On the back of a wearable drilling frame, a pair of these carries a cross beam on a vertical spine, one on each side. Datum: the spine's rear face and its foot; sizes in mm.

- Spine: 31.75 deep, 408 high. M5 threads behind each side, at 7.9 and 23.9 forward, 325 and 400 up.
- Beam: 31.75 square 6061 tube with a 1.6 wall, running sideways. At its lowest its rear face is 47.8 forward and its underside 392.4 up. It is joined for good.
- The beam must be able to go up by 15, 30 and 45, with hand tools.
- A back pad begins 43.7 forward, up to a height of 367.
- The beam turns the pair forward or back with 105 N m, and the nearer one may take nearly all of it.

Ten a year, two for each frame. Indoors.

The beam must be fixed for good yet move in steps, so it is welded to this plate, and the plate is screwed to the spine. Each upright is laser-cut from 3.04 mm 6061-T6, which welds to the beam's alloy.

The four heights come from a simple pattern: each of the four screws has four 5.3 mm holes, 15 mm apart, sixteen in all.

At the top a jaw, open to the front, takes the beam with 0.4 mm of room and is welded on three sides. Below it the front edge steps back to 42.7 mm, 1 mm clear of the pad.

The worst case is the highest setting, where the upper screws sit 37 mm below the jaw. The plate is 39.5 mm wide there. If one upright took all 105 N m, it would see about 175 MPa beside the screw holes, against 240 for 6061-T6, and this section lies away from the weld.

The model, in CadQuery:

```python
"""Upright. Lies on the spine's side: X forward from its rear face, Y up from its foot. The beam is welded into the jaw at the top, on three sides."""

from math import cos, radians, sin
import cadquery as cq

SHOULDER = (62, -243, 1354)
SWING_BACK = 166
FIT_STEPS = (0, 15, 30, 45)
POSE = {"swing": -15, "shoulder": 8.5, "elbow": 96, "wrist": -21.5, "hip": 13, "splay": 0, "knee": 16}


def turned(x, y, angle, about=(0, 0)):
    """The point (x, y) turned by an angle and laid off from another point."""
    c, s = cos(radians(angle)), sin(radians(angle))
    return about[0] + x * c - y * s, about[1] + x * s + y * c


CLEAR = {2: 2.4, 3: 3.4, 4: 4.3, 5: 5.3, 6: 6.6, 8: 8.4}
PLATE = 3.04
KNUCKLE_AT = 37
BEAM_DROP = 78
LINING_T = 1.5
SECTOR_T = 1.21
SECTOR_UP = PLATE + LINING_T
KNUCKLE_UP = SECTOR_UP + SECTOR_T
SWING_X = turned(-SWING_BACK, 0, -POSE["swing"], SHOULDER)[0]
BLOCK_TOP = SHOULDER[2] + KNUCKLE_AT - KNUCKLE_UP
BEAM_W = 31.75
LAP_END = 8
FRAME_X, FRAME_LOW = -162, 899
SPINE_DEEP = 31.75
SPINE_L = 408
WELD_GAP = 0.4
MEMBER_END_SCREWS = (-8, 8)
MEMBERS = {"waist": 978, "belt": 1084, "pad": 1224, "top": 1299}
UPRIGHT_SCREWS = [(SPINE_DEEP / 2 + x, MEMBERS[level] - FRAME_LOW) for level in ("pad", "top") for x in MEMBER_END_SCREWS]
PAD_OFF = 12


def outline(corners):
    """A flat outline through corners (x, y) or (x, y, radius)."""
    points = [corner[:2] for corner in corners]
    flat = cq.Sketch().polygon(points + points[:1])
    for x, y, radius in (corner for corner in corners if len(corner) == 3 and corner[2]):
        flat = flat.reset().vertices(cq.selectors.NearestToPointSelector((x, y, 0))).fillet(radius)
    return flat.reset()


def fit_holes(screws, x=0, y=0):
    """The holes that let the upright rise on the spine: each screw's own, and one at each step along a direction."""
    return sorted({(at[0] + x * step, at[1] + y * step) for at in screws for step in FIT_STEPS})


row = fit_holes(UPRIGHT_SCREWS, y=-1)
rear, seat, low = SWING_X - BEAM_W / 2 - FRAME_X, BLOCK_TOP - BEAM_DROP - BEAM_W / 2 - FRAME_LOW, row[0][1] - LAP_END
front, top = rear + BEAM_W - 1, seat + BEAM_W + WELD_GAP
plate = (
    cq.Workplane("XY")
    .placeSketch(outline([(0, low, 4), (SPINE_DEEP, low, 4), (SPINE_DEEP, low + 50, 40), (SPINE_DEEP + PAD_OFF - 1, seat - 23, 6), (front, seat - 5, 3), (front, seat), (rear, seat),
                          (rear, top), (front, top), (front, top + 5, 3), (rear - 12, top + 8, 8), (0, SPINE_L, 6)]))
    .extrude(PLATE)
)

result = plate.pushPoints(row).circle(CLEAR[5] / 2).cutThruAll()
```
